A short shaft drives one end of a roller brush. It must stay in its bearing when the brush is changed.

Datum: the end face of the brush's hub; positive is outward.
- Hub: socket 16.06 mm across and 15.5 mm deep, slotted for a 5 x 26 mm cross pin 8 mm inside. The brush needs 1.5 mm to grow.
- Lip seal for a 16 mm shaft, from 16.5 to 21.5.
- Ball bearing 12 x 28 x 8 mm, from 23 to 31, pressed on from the outer end.
- Belt pulley: 12 mm bore, from 38 to 65, with a 4 x 4 x 25 mm key.
- Torque 4 N m, 8 N m peak. The belt pulls sideways at 48; allow 300 N with its tension.
- Constantly wet with detergent; 20 a year.

Water and detergent call for stainless steel, and 303 turns well. The shaft is turned from both ends, cross-drilled, and its key seat milled.

The inner part is 16 mm across, to suit both the socket and the seal. It reaches 14 mm into the hub, which leaves the 1.5 mm for growth. A 2 mm taper at its tip leads it through the seal lip and into the hub. A 5 mm cross hole, 8 mm inside the hub, takes the driving pin.

At 23 mm the shaft steps down to 12 mm, and the bearing stops against that shoulder. The journal is 12.01 mm for a light press. Beyond it the pulley's seat is 11.98 mm, so the bearing slides over it freely and grips only at its own place.

The belt bends the shaft most in the middle of the bearing: 300 N × 21 mm on 12 mm gives 37 MPa. The peak torque adds 24 MPa of shear. Both are low for this steel.

The model, in build123d:

```python
"""Drive stub."""

from build123d import *

X, Y, Z = Vector(1, 0, 0), Vector(0, 1, 0), Vector(0, 0, 1)
SHAFT_PRESS = 0.01
BEARINGS = {"6004": (20, 42, 12), "6900": (10, 22, 6), "6001": (12, 28, 8), "625": (5, 16, 5), "624": (4, 13, 5)}  # all stainless, with rubber seals on both sides
KEY = 6
END_X = 538
BRUSH_END = 516
STUB_LEAD, PULLEY_SEAT_R = 2, 5.99  # the stubs' taper, which leads them through the seal and into the hub
STUB_REACH = 14
STUB_PIN = (5, 26, 8)
BRUSH_SEAL = (16, 24, 5)
BRUSH_SHOULDER = 1
PULLEY_X = 581


def put(at, z=Z, x=None):
    """A place whose z axis points along z."""
    z = Vector(z)
    return Location(Plane(origin=at, x_dir=x if x is not None else (Y if abs(z.normalized().X) > 0.9 else X - z * (z.X / z.dot(z))), z_dir=z))


def half_section(profile):
    """A turned piece's half section from (radius, z) corners."""
    with BuildSketch(Plane.XZ) as section:
        Polygon(*profile, align=None)
    return section.sketch.face()


def peg(d, length, *places):
    """Round bodies that start at each place and run along its z."""
    return [Solid.make_cylinder(d / 2, length, Plane(p)) for p in places]


def bore(d, length, *places):
    add(peg(d, length, *places), mode=Mode.SUBTRACT)


STUB_START, STUB_COLLAR, STUB_R = BRUSH_END - STUB_REACH, END_X + BRUSH_SHOULDER, BRUSH_SEAL[0] / 2
STUB_SEAT = STUB_COLLAR + BEARINGS["6001"][2]


def brush_stub(*end):
    """A shaft that stays in its bearing and drives the brush by a cross pin; z is from the brush's middle, and the hub's end face lies at BRUSH_END."""
    journal = 6 + SHAFT_PRESS / 2
    with BuildPart() as stub:
        revolve(half_section([(0, STUB_START), (STUB_R - 0.8, STUB_START), (STUB_R, STUB_START + STUB_LEAD), (STUB_R, STUB_COLLAR), (journal, STUB_COLLAR), (journal, STUB_SEAT), *end]))
        bore(STUB_PIN[0], 2 * STUB_R, put((0, -STUB_R, BRUSH_END - STUB_PIN[2]), Y))
    return stub.part


def parallel_key(length, size=KEY):
    with BuildPart() as key:
        with BuildSketch():
            SlotOverall(length, size)
        extrude(amount=size)
    return key.part


PULLEY_KEY = (25, 4)
PULLEY_KEY_AT = (3.5, 14)


def key_seat(end):
    return put((PULLEY_KEY_AT[0], 0, end - PULLEY_KEY_AT[1]), X, Z)


key = parallel_key(*PULLEY_KEY)
with BuildPart() as stub:  # the pulley's seat is under the bearing's size
    add(brush_stub((PULLEY_SEAT_R, STUB_SEAT + 0.5), (PULLEY_SEAT_R, PULLEY_X - 0.5), (5.5, PULLEY_X), (0, PULLEY_X)))
    add(key.moved(key_seat(PULLEY_X)), mode=Mode.SUBTRACT)

result = stub.part
```
